The chassis bridges a shaker's motor and holds its fixed bearings, but for one inside the motor's housing. The instrument may weigh 11 kg and the rest comes to 4.5, so use mass to steady it.

Datum: spindle axis, z 0 at the base's pads. M6 bolts come from below at (±71,±48). Motor housing: 56.96 diameter, z 1 to 41, held by M4 screws from above at (±17,±17). Spindle bearing: 32 x 9, z 42 to 51, loaded by 160 N that turns with the spindle at 3,000 rpm, and by springs that pull the spindle up with up to 260 N. Three idler cranks at (±60,40) and (0,−51) each have two 22 x 7 bearings, z 36 to 50, under a bore circlip; a shaft circlip goes on from below at z 35. Each idler presses down with up to 190 N.

A counterweight sweeps 38.5 radius from z 54.5 up. A 100 wide circuit board lies at z 6 from y 37.5 back; its screws at (±45,61.5) must be reached from above. A cable clip needs M4 at (−64,60).

Mass is wanted here, and the bearings need a stiff seat, so I use cast iron. A sand casting suits a thick bridge at this volume. It has a 26 mm slab on two legs about 25 mm wide, some 0.66 litres or 4.8 kg.

The motor's bore and the spindle bearing's seat are cut from below in one set-up, so motor and bearing share an axis. The spindle's load turns, which would make a loose outer ring creep, so its seat is 31.98 mm for a press fit. A shoulder above the bearing takes the springs' pull. The idlers' seats are 21.985 mm, bored from above, each with a shoulder below and a circlip groove above.

The rear idlers stand over the legs. A 15 mm flute down each leg's inner side lets their lower circlips go on. The slab's middle ends at y 57, which leaves the board's screws open from above. Its top is at z 53, 1.5 mm under the counterweight.

CAD program (CadQuery, mm):

```python
"""Chassis. The base's pads are at z 31 here (PAD_Z), so each z is 31 more than in the brief."""

import math
import cadquery as cq


def four(x, y, about=(0, 0)):
    return [(about[0] + i * x, about[1] + j * y) for j in (-1, 1) for i in (-1, 1)]


M4_HOLE = 4.5
PAD_Z = 31
IDLERS = [(-60, 40), (60, 40), (0, -51)]  # far enough apart that none lifts at top speed
CHASSIS, CHASSIS_Y, CHASSIS_Z, SLAB, SLAB_REAR, LEG = (164, 138), 3, 84, 26, 57, 24  # the slab ends short of the control board's screws
CHASSIS_BOLTS, BOLT_DEPTH = four(71, 48), 17
FLUTE_D, FLUTE_Z = 15, 54  # the rear idlers' circlips go on through a flute in each leg
BEARING, SPINDLE_BEARING = (8, 22, 7), (15, 32, 9)  # bore, outside and width of ball bearings 608 and 6002: shielded (2Z), with a light grease of 26 mm2/s
PRESS = (0.015, 0.02)
LEAD_IN = 0.5
SEAT_D, SPINDLE_SEAT_D = [b[1] - tight for b, tight in zip((BEARING, SPINDLE_BEARING), PRESS)]
BEARING_W = BEARING[2]
SHOULDER_D = 19
SPINDLE_SHOULDER_D = 28
BORE_GROOVE = (23, 1.1)
SEAT_Z = 67
SPINDLE_Z = 73
MOTOR_D = 57
MOTOR_Z = (32, 72)
MOTOR_HOLES = four(17, 17)
MOTOR_SCREW_Z = 78
CLIPS, CLIP_DEPTH = ((-38, 9.5), (-64, 60)), 9  # places of two cable clips, of which the second is on this part


def rounded(size, r, at):
    plan = cq.Face.makePlane(size[1], size[0])
    return plan.fillet2D(r, plan.Vertices()).outerWire().moved(cq.Location(at))


def rods(d, points, start, end):
    return cq.Workplane(origin=(0, 0, start)).pushPoints(points).circle(d / 2).extrude(end - start)


def rib(size, at, root, tip, draft=0.6, r=0.3):
    """An upright rib or pad with this size at its tip."""
    more = abs(tip - root) * math.tan(math.radians(draft))
    low = rounded([s + 2 * more for s in size], r + more, (*at, root))
    high = rounded(size, r, (*at, tip))
    return cq.Workplane(obj=cq.Solid.makeLoft([low, high], True))


def bearing_seat(d, floor, mouth):
    """A bore with its shoulder at floor and a lead-in at its mouth."""
    lead_end = mouth + math.copysign(LEAD_IN, floor - mouth)
    return (
        cq.Workplane("XZ")
        .polyline([(0, floor), (d / 2, floor), (d / 2, lead_end), (d / 2 + LEAD_IN, mouth), (0, mouth)])
        .close()
        .revolve(360, (0, 0), (0, 1))
    )


def chassis_casting():
    """An iron bridge over the motor, heavy enough to hold the instrument still."""
    slab, span = CHASSIS_Z - SLAB, CHASSIS[0] - 2 * LEG - 2
    foot = PAD_Z - 3
    wide = span / 2 + (slab - foot) * math.tan(math.radians(2))
    arch = (
        cq.Workplane("XZ")
        .polyline([(-wide, foot), (wide, foot), (span / 2, slab), (-span / 2, slab)])
        .close()
        .extrude(CHASSIS[1], both=True)
        .edges(">Z and |Y")
        .fillet(6)
    )
    return (
        rib(CHASSIS, (0, CHASSIS_Y), CHASSIS_Z + 2, PAD_Z - 2, 1.2, 8)
        .cut(arch)
        .cut(rib((span - 6, 60), (0, SLAB_REAR + 30), PAD_Z - 3, CHASSIS_Z + 3, 1.2, 6))
        .intersect(
            cq.Workplane(origin=(0, 0, PAD_Z)).box(300, 300, CHASSIS_Z - PAD_Z, centered=(True, True, False))
        )
    )


groove = SEAT_Z + 2 * BEARING_W
chassis = (
    chassis_casting()
    .cut(rods(MOTOR_D, [(0, 0)], PAD_Z, MOTOR_Z[1]))
    .cut(bearing_seat(SPINDLE_SEAT_D, SPINDLE_Z + SPINDLE_BEARING[2], MOTOR_Z[1]))
    .copyWorkplane(cq.Workplane(origin=(0, 0, CHASSIS_Z)))
    .pushPoints([(0, 0)])
    .hole(SPINDLE_SHOULDER_D)
    .pushPoints(MOTOR_HOLES)
    .cboreHole(M4_HOLE, 8, CHASSIS_Z - MOTOR_SCREW_Z)
    .pushPoints(IDLERS)
    .hole(SHOULDER_D, CHASSIS_Z - FLUTE_Z)
    .pushPoints([CLIPS[1]])
    .hole(4, CLIP_DEPTH)  # M4
)
for x, y in IDLERS:
    chassis = chassis.cut(bearing_seat(SEAT_D, SEAT_Z, CHASSIS_Z).translate((x, y, 0)))
chassis = (
    chassis.cut(rods(BORE_GROOVE[0], IDLERS, groove, groove + BORE_GROOVE[1]))
    .cut(rods(FLUTE_D, IDLERS[:2], PAD_Z, FLUTE_Z))
    .cut(rods(6, CHASSIS_BOLTS, PAD_Z, PAD_Z + BOLT_DEPTH))  # M6
)

result = chassis
```
